- Function: join thyristor 1's anode and thyristor 2's cathode to one busbar in a power module.
- Current: 393 A rms per thyristor, 555 A together; faults of 8 kA peak for 10 ms.
- Positions in mm from the centre of the cooling face, x toward the busbar, z up.
- Thyristor 1, x 19: contact between a 34 mm ceramic disc (z 10.5) and a 30 mm chip (z 12.4).
- Thyristor 2, x -19: contact between a 25 mm block with a 7 mm bore (z 19.4) and an insulator (z 21.4), whose 6.8 mm pilot enters that bore.
- Springs press each stack with 5.7 kN; stack heights vary by 0.2 mm.
- Frame channel: 17.3 wide between stacks, 18.8 beyond x 19.
- Another live foot ends at x -3.5, z 12.4; keep 2.5 mm away, in gel.
- A 0.2 mm² firing lead is soldered on at thyristor 2, 15.5 mm outward of its axis.
- After clamping, the case comes down over the terminal through a 20.6 mm wide neck that ends at x 43.5. A loose M8 nut is then dropped in at x 60.
- Busbar face: z 32, on a seat at z 30.
- Yearly need: 30,000.

One strip of soft copper, 2 mm thick, makes all three connections without a joint. It is stamped, bent and nickel-plated. Soft copper lets the crank between the stacks settle to their heights, and lets the outer end stay upright until the case and nut are in, then fold flat.

- **Sections:** the link is 17 mm wide and the common part 18.5 mm, nearly filling their channels. At the 1.9 mm ground foot they carry 393 / 32.3 = 12.2 and 555 / 35.2 = 15.8 A/mm². That is high, and bearable only because the strip is short and cooled at both ends.
- **Anode foot:** 31 mm across, it supports the whole chip.
- **Cathode foot:** 25 mm across to match the block, with a 7 mm hole for the pilot. Pressure is 5,700 N / 452 mm² = 12.6 MPa.
- **Crank:** it rises midway between the stacks, 2.8 mm from the other live foot.
- **Solder tag:** it starts at the cathode foot, so the voltage drop along the strap stays out of the firing circuit.
- **Busbar end:** a 9 mm hole clears the M8 bolt.

CAD program (FreeCAD, mm):

```python
"""Terminal 1. Anode of thyristor 1, cranked over to the cathode of thyristor 2. Where it carries both, it fills the case's neck."""

import FreeCAD as App
import Part
from FreeCAD import Vector

BASE_T = 8
BED_H = 1
STRAP_T = 2
STRAP_W = 17
BEND_R = 2
PAD_W = 18.5
PAD_HOLE = 9
PAD1_X, PAD1_Z, PAD1_TIP, PAD1_R = 60, 32, 9, 0.5
RISER1_X = 42.3
SEAT_Z = PAD1_Z - STRAP_T
STACK_X = 19
CERAMIC_T = 1.5
FOOT_D, FOOT_T = 31, 1.9  # the anode feet are ground on both faces
CHIP_T = 2
BLOCK_D, BLOCK_H, BORE_D, DISC_T = 25, 4, 7, 1
TAG_W, TAG_X, TAG_EYE = 5, 15.5, 1.6  # solder tag of a cathode foot
BED_Z = BASE_T + BED_H
FOOT_Z = BED_Z + CERAMIC_T
CHIP_Z = FOOT_Z + FOOT_T
DISC_Z = CHIP_Z + CHIP_T
BLOCK_Z = DISC_Z + DISC_T
UPPER_Z = BLOCK_Z + BLOCK_H
ANODE_Z, CATHODE_Z = FOOT_Z + FOOT_T / 2, UPPER_Z + STRAP_T / 2  # middle lines of the straps


def strap(path, width):
    """A strip bent along its middle line (x, z)."""
    points = [Vector(x, -width / 2, z) for x, z in path]
    ways = [(b - a).normalize() for a, b in zip(points, points[1:])]
    sides = [Vector(-w.z, 0, w.x) * (STRAP_T / 2) for w in ways]
    shifts = [sides[0]] + [a + b for a, b in zip(sides, sides[1:])] + [sides[-1]]
    outline = [p + s for p, s in zip(points, shifts)]
    outline += reversed([p - s for p, s in zip(points, shifts)])
    strip = Part.Face(Part.makePolygon(outline + outline[:1])).extrude(Vector(0, width, 0))

    # round the inside and the outside of each square bend
    for p, a, b in zip(points[1:], ways, ways[1:]):
        inward = (b - a) * (STRAP_T / 2)
        for corner, radius in ((p + inward, BEND_R), (p - inward, BEND_R + STRAP_T)):
            middle = Vector(corner.x, 0, corner.z)
            edges = [e for e in strip.Edges if (e.CenterOfMass - middle).Length < 1e-3]
            strip = strip.makeFillet(radius, edges)
    return strip


def with_anode_foot(strip, x):
    foot = Part.makeCylinder(FOOT_D / 2, STRAP_T, Vector(x, 0, ANODE_Z - STRAP_T / 2))
    terminal = strip.fuse(foot).removeSplitter()
    below = Part.makeBox(2 * FOOT_D, 2 * FOOT_D, CERAMIC_T, Vector(x - FOOT_D, -FOOT_D, BED_Z))
    above = Part.makeBox(FOOT_D, 2 * FOOT_D, STRAP_T, Vector(x - FOOT_D / 2, -FOOT_D, CHIP_Z))
    return terminal.cut(below).cut(above)


def with_cathode_foot(strip, x):
    """The insulator's pilot passes its middle; the cathode lead is hooked into its tag."""
    foot = Part.makeCylinder(BLOCK_D / 2, STRAP_T, Vector(x, 0, UPPER_Z))
    eye_x = x - TAG_X
    a = Vector(x, TAG_W / 2, UPPER_Z)
    b = Vector(eye_x, TAG_W / 2, UPPER_Z)
    tip = Vector(eye_x - TAG_W / 2, 0, UPPER_Z)
    c = Vector(eye_x, -TAG_W / 2, UPPER_Z)
    d = Vector(x, -TAG_W / 2, UPPER_Z)
    outline = Part.Wire([
        Part.LineSegment(a, b).toShape(),
        Part.Arc(b, tip, c).toShape(),
        Part.LineSegment(c, d).toShape(),
        Part.LineSegment(d, a).toShape(),
    ])
    tag = Part.Face(outline).extrude(Vector(0, 0, STRAP_T))
    terminal = strip.fuse(foot.fuse(tag).removeSplitter()).removeSplitter()
    for hole_x, d in ((x, BORE_D), (eye_x, TAG_EYE)):
        terminal = terminal.cut(Part.makeCylinder(d / 2, STRAP_T + 2, Vector(hole_x, 0, UPPER_Z - 1)))
    return terminal


crank = strap([(-STACK_X, CATHODE_Z), (0, CATHODE_Z), (0, ANODE_Z), (STACK_X, ANODE_Z)], STRAP_W)

# riser and bolt pad, folded over its nut
pad_z = PAD1_Z - STRAP_T / 2
tip_x = PAD1_X + PAD1_TIP
riser = strap([(STACK_X, ANODE_Z), (RISER1_X, ANODE_Z), (RISER1_X, pad_z), (tip_x, pad_z)], PAD_W)
corners = [e for e in riser.Edges
           if abs(e.CenterOfMass.x - tip_x) < 1e-3 and abs(e.Length - STRAP_T) < 1e-3]
riser = riser.makeFillet(PAD1_R, corners)
riser = riser.cut(Part.makeCylinder(PAD_HOLE / 2, STRAP_T + 2, Vector(PAD1_X, 0, SEAT_Z - 1)))

terminal = crank.fuse(riser).removeSplitter()

result = with_cathode_foot(with_anode_foot(terminal, STACK_X), -STACK_X).removeSplitter()
Part.show(result)
```
